At each end of a ten-cell battery pack, one flat conductor joins the last two 18650 cells in parallel and carries up to 15 A out of the pack. The cell centres are 20 mm apart. Taking the line through them as datum, the plastic holder ends 10.9 mm outward, and the nearest strip at another potential begins 15.5 mm inward. The conductor lies in a channel 30 mm wide and 1.9 mm deep, under an insulating film of 0.5 mm. It is spot-welded to the steel cell ends. At the pack's positive end it crosses the rims of both cans, which are negative; on each cell a fish-paper ring, 11 mm in bore, 18 mm across and 0.2 mm thick, lies between rim and conductor and prevents a short circuit. Outside the holder it is soldered to a circuit board at one end of the pack and to two 0.8 mm² leads at the other. A year's production takes 30,000.

Spot welding to steel cans and soldering both suit nickel-plated steel strip, and 0.3 mm is thin enough to weld. Copper would conduct better but draws the welding heat away.

The cross-bar is 29 mm long, which covers both cell centres and fits the channel. It is 9 mm wide, so it stays 11 mm from the next strip. An 18 mm tab reaches 14.5 mm from the cell line, 3.6 mm past the holder, for the solder joint.

The tab's section is 18 × 0.3 = 5.4 mm². At 15 A and 0.13 Ω mm²/m it loses 15² × 0.13 × 0.0145 / 5.4 = 0.08 W, which is harmless.

The outline is blanked in one stroke from plated strip. Its 2 mm corners keep it from cutting the film.

The part in CadQuery (millimetres):

```python
"""Cell terminal."""

import cadquery as cq

STRIP_T = 0.3
STRIP_W = 29
TAB = (18, 14.5)


def terminal_outline():
    """It joins a pair of cells, and its tab reaches past the holder's end."""
    half = [(-4.5, STRIP_W / 2), (4.5, STRIP_W / 2), (4.5, TAB[0] / 2), (TAB[1], TAB[0] / 2)]
    return [*((x, -y) for x, y in half), *half[::-1]]


corners = terminal_outline()
thickness = STRIP_T

piece = cq.Workplane("XY").polyline(corners).close().extrude(thickness).edges("|Z").fillet(2)

result = piece
```
